In a serving robot's base this part roofs the slot through which a lidar looks out, and holds a forward light above it. Measure from the robot's axis, x sideways and y rearward, and from the tops of four posts that carry it at (±128, −80) and (±120, 150). M4 screws run down through a circuit-board plate of 208 mm radius that lies on the part, and on through these posts into a steel deck. The roof must reach 238 mm radius; cables pass inside 120 mm. An LED strip 8 mm high shines forward over 34 degrees to each side, through a bonded window whose face is at 238 mm radius. The lidar's 48 mm head rises 5 mm through the part at (0, −185). A screwdriver must reach screws below at (±148, ±50). A cover of 240 mm inside radius starts 13 mm up; its two feet, at (±226, 9) and 16.5 mm up, need a hold for 4.2 mm tapping screws. Yearly need: 3,000.

One ABS moulding does the work of a roof, a lamp holder and a cover mount. Its base is a flat 3 mm ring from 128 to 238 mm radius, clamped between posts and board plate by the screws already there, through 5.1 mm holes.

A rim rises to 16 mm at the edge and fits inside the cover. Over the front 68 degrees the rim is left out for the window. Behind the gap stands a 2 mm wall, 13 mm high at 222 mm radius. The LED strip sticks to its face, about 12 mm behind the window, so its light can spread.

The lidar's hole is 51 mm, which leaves 1.5 mm all round. Four 13 mm holes pass the screwdriver. Two bosses, 8.8 mm across at the root, stand 13.5 mm above the ring and are cored for the cover's screws. All walls and bosses stand upright with draft, so the mould needs no slide.

The model, in CadQuery:

```python
"""Light ring. z = 0 is the floor under the robot; the tops of the four posts lie at RING_Z, 237.11 mm up."""

import cadquery as cq

WALL = 3  # mouldings
DECK_T = 4.76
PLATE_T = 6.35
CLEAR = {3: 3.4, 4: 4.5, 5: 5.5, 6: 6.6, 8: 9}  # ISO 273 medium clearance holes
BOSS_D, PILOT_D = 8, 3.3  # for 4.2 mm screws in plastic
FAR = 300  # beyond every shell
SIDES = (1, -1)


def corners(pitch_x, pitch_y):
    return [(sx * pitch_x / 2, sy * pitch_y / 2) for sx in SIDES for sy in SIDES]


PLATE_Z = 70  # the castors' height
LOWER_POST_L = 129
SPACER_H = 27
PLATE_TOP = PLATE_Z + PLATE_T
MID_Z = PLATE_TOP + LOWER_POST_L
MID_TOP = MID_Z + DECK_T
RING_Z = MID_TOP + SPACER_H  # ceiling of the lidar slot
BOARD_PLATE_Z = RING_Z + WALL
OPENING_R = 128  # cable opening
SPACERS = [(s * x, y) for s in SIDES for x, y in ((128, -80), (120, 150))]
RING_R, RING_H, LIGHT_ANGLE = 238, 16, 34
LED_R = 222
CONE_FOOT, CONE_FOOT_X, CONE_FOOT_Z = (16, 18), 226, RING_Z + RING_H + 0.5  # the cover's two feet: size, place and underside
CONE_FEET = [(side * CONE_FOOT_X, CONE_FOOT[1] / 2) for side in SIDES]
GUIDE_X = 148
GUIDE_Y = 50
GUIDES = corners(2 * GUIDE_X, 2 * GUIDE_Y)
ACCESS_D = 13  # holes for the screwdriver, in line with the four screws below
LIDAR_Y = -185
LIDAR_HEAD_D = 48
LIDAR_HOLE = LIDAR_HEAD_D + 3


def ring(section, span=360):
    """A polygon of (radius, height) turned about z, evenly to both sides of straight ahead."""
    return (
        cq.Workplane("XZ")
        .polyline(section)
        .close()
        .revolve(span, (0, 0, 0), (0, 1, 0))
        .rotate((0, 0, 0), (0, 0, 1), -90 - span / 2)
    )


top = RING_Z + RING_H
part = ring([(OPENING_R, RING_Z), (RING_R, RING_Z), (RING_R + 0.5, top), (RING_R - 2, top),
             (RING_R - 2.5, BOARD_PLATE_Z), (OPENING_R + 0.1, BOARD_PLATE_Z)])
part = part.cut(ring([(RING_R - 2.7, RING_Z - 1), (FAR, RING_Z - 1), (FAR, top + 1), (RING_R - 3, top + 1)], 2 * LIGHT_ANGLE + 0.1))
part = part.union(ring([(LED_R - 2, BOARD_PLATE_Z), (LED_R, BOARD_PLATE_Z), (LED_R - 0.15, top), (LED_R - 1.8, top)], 2 * LIGHT_ANGLE))  # carries the LED strip

part = (
    part.copyWorkplane(cq.Workplane("XY", origin=(0, 0, BOARD_PLATE_Z)))
    .pushPoints(SPACERS)
    .hole(CLEAR[4] + 0.6)
    .pushPoints(GUIDES)
    .hole(ACCESS_D)
    .pushPoints([(0, LIDAR_Y)])
    .hole(LIDAR_HOLE)
)

# bosses for the cover's feet
boss = ring([(PILOT_D / 2 - 0.1, BOARD_PLATE_Z), (BOSS_D / 2 + 0.4, BOARD_PLATE_Z),
             (BOSS_D / 2 + 0.2, CONE_FOOT_Z), (PILOT_D / 2 + 0.05, CONE_FOOT_Z)])
for x, y in CONE_FEET:
    part = part.union(boss.translate((x, y, 0)))

result = part
```
